This part closes the top of a forklift's battery bay and carries what stands above it. Positions are from the middle of the bay: x forward, y to the left.

- It fits between two welded cross walls 370 apart. The side covers' inner faces are at y = ±567, and a foam strip 10 thick when free must seal each end against battery gas.
- The battery's rim is 31 below the underside.
- Overhead guard: two feet, 60 wide and 50 thick, with M16 screws at x = ±160, y = ±525. A falling load may put about 48 kN on each.
- Lever valve bank: M8 at x = 70 and 140, y = -390 and -170.
- Computer: M6 at x = -100, y = -437 and -253.
- Circuit board: M4 at x = -159 and -31, y = -209 and -121.
- No access from below once the battery is in. 120 a year.

With the battery in place nobody can hold a nut, so every fixing is a thread in the plate itself. That sets the thickness: 12 mm of S355 gives an M16 screw three quarters of its diameter in thread, and the small screws more than they need.

The guard's screws are 25 mm from the walls, and its stiff feet reach almost from wall to wall. A falling load therefore goes into the walls, and hardly bends the plate.

The plate is 370 x 1,120, cut flat and then drilled in a jig. It ends at y = ±560 and leaves 7 mm to each cover, which squeezes the 10 mm foam by 3 mm. There are no other openings, so gas can't rise to the electronics.

The model, in CadQuery:

```python
"""Battery roof. x is the truck's: the middle of the bay is at x = -1185. z = 0 is the underside."""

import cadquery as cq

SIDES = (-1, 1)
BODY_Y = 570
BODY_FRONT_X = -985
WALL_T = 15
BULKHEAD_X = -1385
BAY_REAR_X, BAY_FRONT_X = BULKHEAD_X + WALL_T, BODY_FRONT_X - WALL_T
BAY_X = (BAY_REAR_X + BAY_FRONT_X) / 2
ROOF_T = 12
ROOF_Y = BODY_Y - 10
LEVER_X = -1080
LEVER_Y = -280
VALVE_SCREWS = [(a * 35, b * 110) for a in SIDES for b in SIDES]
UNITS = {"Computer": (150, 200, 60)}  # width, height, depth
COMPUTER_AT = (-1285, -345)
BOARD_AT = (-1280, -165)
BOARD_SCREWS = [(a * 64, b * 44) for a in SIDES for b in SIDES]
POST_Y = 525
GUARD_SCREWS = [(BAY_X + dx, s * POST_Y) for s in SIDES for dx in (-160, 160)]  # close to both walls of the battery bay


def about(centre, points):
    return [(centre[0] + u, centre[1] + v) for u, v in points]


def unit_holes(name, centre=(0, 0)):
    """The fixing holes of a bought box: two, or four in a wide one."""
    width, height, _ = UNITS[name]
    return about(centre, [(u, s * (height / 2 - 8)) for u in ((-60, 60) if width > 160 else (0,)) for s in SIDES])


roof = (
    cq.Workplane("XY")
    .moveTo(BAY_X, 0)
    .rect(BAY_FRONT_X - BAY_REAR_X, 2 * ROOF_Y)
    .extrude(ROOF_T)
    .faces(">Z")
    .workplane(origin=(0, 0, ROOF_T))
    .pushPoints(GUARD_SCREWS)
    .hole(16)
    .pushPoints(about((LEVER_X, LEVER_Y), VALVE_SCREWS))
    .hole(8)
    .pushPoints(unit_holes("Computer", COMPUTER_AT))
    .hole(6)
    .pushPoints(about(BOARD_AT, BOARD_SCREWS))
    .hole(4)
)

result = roof
```
